- Joins a wheel drive's fixed gear spindle to its motor, carries the rotor's front bearing and holds the brake caliper.
- Datum: the spindle's flange face, z towards the motor.
- Spindle: 196 mm flange, 118 mm bore. A ring gear (92 mm inside its teeth, 114 mm over its splines) must be stopped at z = -6.
- Motor housing: face at z = 8, bore 159 mm, 196 mm outside with its jacket.
- Sixteen M8 screws on 172 mm pass through, the first at 0 degrees; four 5 mm dowels on the same circle, at 11.25, 101.25, 191.25 and 258.75 degrees.
- Bearing 35 x 62 x 14 from z = 9, held both ways; oil seal 35 x 52 x 7 in front of it. The bearing's shaft circlip spreads to about 47 mm and is fitted from the gear side.
- Caliper: two M12 bolts at x = 93, y = ±73, bracket face at z = 4; about 5 kN on each.
- Windings start at z = 16, the rotor's end ring (80 mm bore) at z = 23, its laminations at z = 29.
- The oil side must breathe near the top, at -78.75 degrees. 200 a year.

Ears, two spigots and a bearing seat on one disc suit milling from plate, each spigot in one set-up with the bore on its side. The bolts pull hard on small ears, so it is 7075. The ears are 12 mm thick with a 13 mm radius round each bolt.

The 118 mm spigot is 6 mm long, so its end stops the ring gear. Both spigots carry an O-ring groove. The bearing sits between a shoulder and a circlip groove in a 76 mm boss, which passes inside the rotor's 80 mm end ring. The hole in front is 48 mm: the spread circlip goes through it, and so does a sleeve that backs the inner ring while the rotor is pressed in. The oil seal follows, against its own shoulder.

The dowels are pressed in here, where the metal round them is wide. For breathing, a 5 mm riser meets a radial hole that ends in an M6 x 0.75 thread on a small flat, midway between two screws.

CAD program (build123d, mm):

```python
"""Front end plate."""

import math
from collections import namedtuple
from build123d import *

Turned = namedtuple("Turned", "start outside inside grooves", defaults=((), ()))
Holes = namedtuple("Holes", "at z way d depth pitch thread sink flat", defaults=(0, 0, None, False))


def polar(r, angle):
    return r * math.cos(math.radians(angle)), r * math.sin(math.radians(angle))


def circle_of(count, r, start=0):
    return [polar(r, start + 360 * k / count) for k in range(count)]


SPINDLE_AT = -26
PLATE_AT = 80
HOUSING_AT = 88
RING1_AT = 55
SPIGOT_PLAY = 0.12
CHAMFER = 0.5
TIGHT = 0.03
DOWEL_PLAY = 0.1  # spigots centre the flanges; one piece holds the dowels, and the other gives them this play
GROOVE_W = 2.65
GROOVE_DEPTH = 1.55
SEAL_BACK = 1.7


def seal_groove(z, bore):
    return z, GROOVE_W, bore - 2 * GROOVE_DEPTH


RING1_W = 19
B6007 = (35, 62, 14)
INPUT_SEAL = (35, 52, 7)
LOBE_BLEND = 14
LOBE_FLARE = 15
MOTOR_D, FLANGE_T, FLANGE_SCREW_R, FLANGE_SCREWS, PLATE_SPIGOT_D = 196, 10, 86, 16, 118
PLATE_SPIGOT_L = PLATE_AT - RING1_AT - RING1_W
SPINDLE_L = PLATE_AT - SPINDLE_AT
FLANGE_HOLES = Holes(circle_of(FLANGE_SCREWS, FLANGE_SCREW_R), SPINDLE_L - FLANGE_T, 1, 9, FLANGE_T, sink=(14, 5))
DOWEL_D = 5
FLANGE_DOWEL_ANGLES = [360 * (k + 0.5) / FLANGE_SCREWS for k in (0, 4, 8, 11)]
SPINDLE_DOWELS = Holes([polar(FLANGE_SCREW_R, a) for a in FLANGE_DOWEL_ANGLES], SPINDLE_L, -1, DOWEL_D + DOWEL_PLAY, 7)
FRONT_BEARING_AT = 89
PLATE_T, PLATE_PILOT_D, PLATE_PILOT_L, PLATE_BOSS_D, PLATE_H = HOUSING_AT - PLATE_AT, 159, 5.5, 76, 27
PLATE_SPIGOT_BORE, SHAFT_HOLE_D = 102, 48  # a sleeve backs the bearing's inner ring through the hole while the rotor is pressed in, and the spread circlip follows
SEAL_SEAT_L = 6.5  # its shoulder keeps the seal clear of the shaft's circlip
BORE_CLIP, BORE_CLIP_Z = (55, 65, 2), FRONT_BEARING_AT + B6007[2] - PLATE_AT  # DIN 472 62 x 2
PLATE = Turned(-PLATE_SPIGOT_L, [(PLATE_SPIGOT_D - SPIGOT_PLAY, 0), (MOTOR_D, PLATE_T, 0), (PLATE_PILOT_D - SPIGOT_PLAY, PLATE_T + PLATE_PILOT_L), (PLATE_BOSS_D, PLATE_H)],
               [(PLATE_SPIGOT_BORE, 0, 0), (INPUT_SEAL[1], SEAL_SEAT_L), (SHAFT_HOLE_D, FRONT_BEARING_AT - PLATE_AT, 0), (B6007[1], PLATE_H)],
               [(BORE_CLIP_Z, 2.15, BORE_CLIP[1]), seal_groove(-SEAL_BACK - GROOVE_W, PLATE_SPIGOT_D), seal_groove(PLATE_T + SEAL_BACK, PLATE_PILOT_D)])
EAR_X, EAR_Y, EAR_R, EAR_Z, EAR_T, EAR_ROOT_R, EAR_STEP_R = 93, 73, 13, 4, 12, 99, 103
EAR_HOLES = Holes([(EAR_X, EAR_Y), (EAR_X, -EAR_Y)], EAR_Z + EAR_T, -1, 13, EAR_T)
PLATE_HOLES = Holes(FLANGE_HOLES.at, PLATE_T, -1, 9, PLATE_T)
PLATE_DOWELS = Holes(SPINDLE_DOWELS.at, PLATE_T, -1, DOWEL_D - TIGHT, PLATE_T)  # pressed in here, where the metal is wide
BREATHER_ANGLE, BREATHER_SEAT_R, BREATHER_R = -78.75, 97.5, 47.5
BREATHER_TAP = Holes([(0, 0)], 0, 1, 6, BREATHER_SEAT_R - BREATHER_R, 0.75, 8.5)
BREATHER_HOLE = Holes([polar(BREATHER_R, BREATHER_ANGLE)], 0, 1, 5, PLATE_T / 2 + 1)


def contour(start, steps, inside=False):
    """The (radius, z) corners of a row of steps, with every outer corner chamfered."""
    points, way = [], -1 if inside else 1
    for k, (d, end, *own) in enumerate(steps):
        r, z = d / 2, steps[k - 1][1] if k else start
        size = (own[0] if own else CHAMFER) if d else 0
        deep, long = size if isinstance(size, tuple) else (size, size)
        first = deep and (k == 0 or way * (d - steps[k - 1][0]) > 0)
        last = deep and (k == len(steps) - 1 or way * (d - steps[k + 1][0]) > 0)
        points += [(r - way * deep, z), (r, z + long)] if first else [(r, z)]
        points += [(r, end - long), (r - way * deep, end)] if last else [(r, end)]
    return list(dict.fromkeys((round(r, 6), round(z, 6)) for r, z in points))


def diameter_at(steps, z):
    return next((step[0] for step in steps if z < step[1]), 0)


def groove_mouth(shape, groove):
    """The diameter that a groove is cut into."""
    z, width, d = groove
    return min((diameter_at(steps, z + width / 2) for steps in (shape.outside, shape.inside)), key=lambda mouth: abs(mouth - d))


def half_section(shape):
    inside = shape.inside or [(0, shape.outside[-1][1])]
    with BuildSketch(Plane.XZ) as sketch:
        Polygon(*contour(shape.start, shape.outside), *contour(shape.start, inside, True)[::-1], align=None)
        for z, width, d in shape.grooves:
            mouth = groove_mouth(shape, (z, width, d))
            with Locations(((d + mouth) / 4, z + width / 2)):
                Rectangle(abs(mouth - d) / 2, width, mode=Mode.SUBTRACT)
    return sketch.sketch


def hole_shape(holes):
    """One hole along +z: counterbore, thread, core hole and the drill's point."""
    core = (holes.d - holes.pitch) / 2
    point = 0 if holes.flat else core * math.tan(math.radians(20))
    with BuildPart() as hole:
        Cylinder(core, holes.depth, align=STANDING)
        if point:
            with Locations((0, 0, holes.depth)):
                Cone(core, 0, point, align=STANDING)
        if holes.thread:
            Cylinder(holes.d / 2, holes.thread, align=STANDING)
        if holes.sink:
            Cylinder(holes.sink[0] / 2, holes.sink[1], align=STANDING)
    return hole.part


def drilled(*patterns):
    shapes = [Rot(90 - 90 * holes.way, 0, 0) * hole_shape(holes) for holes in patterns]
    return [Pos(x, y, holes.z) * shape for holes, shape in zip(patterns, shapes) for x, y in holes.at]


def lobed(d, places, r):
    """A disc with flared lobes."""
    with BuildSketch() as sketch:
        Circle(d / 2)
        for x, y in places:
            reach, angle = math.hypot(x, y), math.degrees(math.atan2(y, x))
            dx, dy = polar(r, 90 - LOBE_FLARE)
            root = d / 2 - 10
            half = dy + (reach + dx - root) * math.tan(math.radians(LOBE_FLARE))
            with BuildLine(Rot(0, 0, angle)):
                Polyline((reach + dx, dy), (root, half), (root, -half), (reach + dx, -dy))
                ThreePointArc((reach + dx, -dy), (reach + r, 0), (reach + dx, dy))
            make_face()
        fillet(corners_on(sketch, d / 2), LOBE_BLEND)
    return sketch.sketch


def corners_on(sketch, r):
    """Where straight edges meet the circle of radius r."""
    return [v for v in sketch.edges().filter_by(GeomType.LINE).vertices() if abs(math.hypot(v.X, v.Y) - r) < 1e-3]


STANDING = (Align.CENTER, Align.CENTER, Align.MIN)
FLIP = Rot(180, 0, 0)
BREATHER_SEAT = Rot(0, 0, BREATHER_ANGLE) * Pos(BREATHER_SEAT_R, 0, PLATE_T / 2) * Rot(0, 90, 0)


def plate_outline():
    return lobed(MOTOR_D, EAR_HOLES.at, EAR_R)


def breather_flat():
    with BuildSketch() as sketch:
        with PolarLocations(BREATHER_SEAT_R, 1, BREATHER_ANGLE):
            Rectangle(5, 30, align=(Align.MIN, Align.CENTER))
    return sketch.sketch


with BuildPart() as plate:
    extrude(plate_outline(), EAR_Z + EAR_T)
    with Locations((0, 0, PLATE_T)):
        Cylinder(EAR_ROOT_R, EAR_T, align=STANDING, mode=Mode.SUBTRACT)
    with BuildSketch():
        Circle(MOTOR_D)
        Circle(EAR_STEP_R, mode=Mode.SUBTRACT)
    extrude(amount=EAR_Z, mode=Mode.SUBTRACT)
    Cylinder(FLANGE_SCREW_R, PLATE_T, align=STANDING, mode=Mode.SUBTRACT)
    revolve(half_section(PLATE), Axis.Z)
    extrude(breather_flat(), PLATE_T, mode=Mode.SUBTRACT)
    add(BREATHER_SEAT * FLIP * hole_shape(BREATHER_TAP), mode=Mode.SUBTRACT)
    add(drilled(EAR_HOLES, PLATE_HOLES, PLATE_DOWELS, BREATHER_HOLE), mode=Mode.SUBTRACT)

result = plate.part
```
